Four of these carry a drone's canopy, with its camera, on the main plate and keep rotor shake out of the picture. The load on all four is about 20 g; in a crash, 50 times that. The camera hangs out in front, so each front damper then takes about 4 N, in any direction.

Take the plate's top face as datum. The plate is 2 mm thick with a 3 mm hole. The canopy's shelf is also 2 mm thick with a 3 mm hole, and its underside is 4.4 mm above the datum. Under the shelf there is a pocket 5.6 mm across; over it a room 4.6 mm across and 3.3 mm high, with the roof over it. Below the plate, 9 mm are free.

The damper goes into the canopy first, from below. The canopy is then set on the plate, and only the plate's underside can be reached. The roof may get to 80 °C. 80,000 a year, fitted by hand with simple tools.

Silicone stays soft in the cold and bears 80 °C. It also stretches enough to come off a core pin, so a hollow shape can be pressed in a simple mould.

The middle is a ball, 5 mm across and 4.4 mm high, that fills the gap. Its bore swells from 1.6 mm to 2.6 mm inside, leaving 1.2 mm of wall to flex. A 3 mm neck goes through each hole, and a 4 mm head catches 0.5 mm of ledge all round. In a crash the neck sees 4 N over 5 mm², 0.8 MPa.

Fitting shapes the two ends. The upper head can't be pulled from above, so it is closed: a pin in the bore pushes on it, stretches it thin and carries it through the shelf. The lower end has a tail, 2.7 mm across and 4 mm long, that drops through the plate's hole. Pulling it draws the lower head after it. It ends 5.8 mm below the plate.

The model, in FreeCAD:

```python
"""Damper. A pin in its bore stretches the closed head through the canopy's shelf; the tail then pulls the other head through the plate. The origin is the middle of the ball."""

import FreeCAD as App
import Part
from FreeCAD import Vector

PLATE_T = 2
EDGE = 0.15
DAMPER_BALL_D, DAMPER_BALL_H, DAMPER_FOOT_D, DAMPER_NECK_D, DAMPER_BORE = 5, 4.4, 4.4, 3, 1.6
DAMPER_HEAD_D, DAMPER_HEAD_H, DAMPER_TIP_D, DAMPER_TAIL_D, DAMPER_TAIL_L = 4, 1.8, 2, 2.7, 4

neck, ball, foot, head, tail, bore = DAMPER_NECK_D / 2, DAMPER_BALL_H / 2, DAMPER_FOOT_D / 2, DAMPER_HEAD_D / 2, DAMPER_TAIL_D / 2, DAMPER_BORE / 2
catch = ball + PLATE_T
tip, end = catch + DAMPER_HEAD_H, catch + DAMPER_HEAD_H + DAMPER_TAIL_L
barb = [(foot, ball), (neck, ball), (neck, catch), (head, catch), (head, catch + 0.5)]

outside = Part.Arc(Vector(foot, 0, -ball), Vector(DAMPER_BALL_D / 2, 0, 0), Vector(foot, 0, ball)).toShape()
inside = Part.Arc(Vector(bore, 0, ball - 0.3), Vector(bore + 0.5, 0, 0), Vector(bore, 0, 0.3 - ball)).toShape()
upper = barb + [(DAMPER_TIP_D / 2, tip), (0, tip), (0, tip - 1), (bore, tip - 1), (bore, ball - 0.3)]
lower = barb + [(tail, tip), (tail, end - 0.6), (tail - EDGE, end), (bore, end), (bore, ball - 0.3)]
upper = Part.makePolygon([Vector(r, 0, z) for r, z in upper])
lower = Part.makePolygon([Vector(r, 0, -z) for r, z in reversed(lower)])

profile = Part.Wire([outside] + upper.Edges + [inside] + lower.Edges)
damper = Part.Face(profile).revolve(Vector(0, 0, 0), Vector(0, 0, 1), 360)

result = damper
Part.show(result)
```
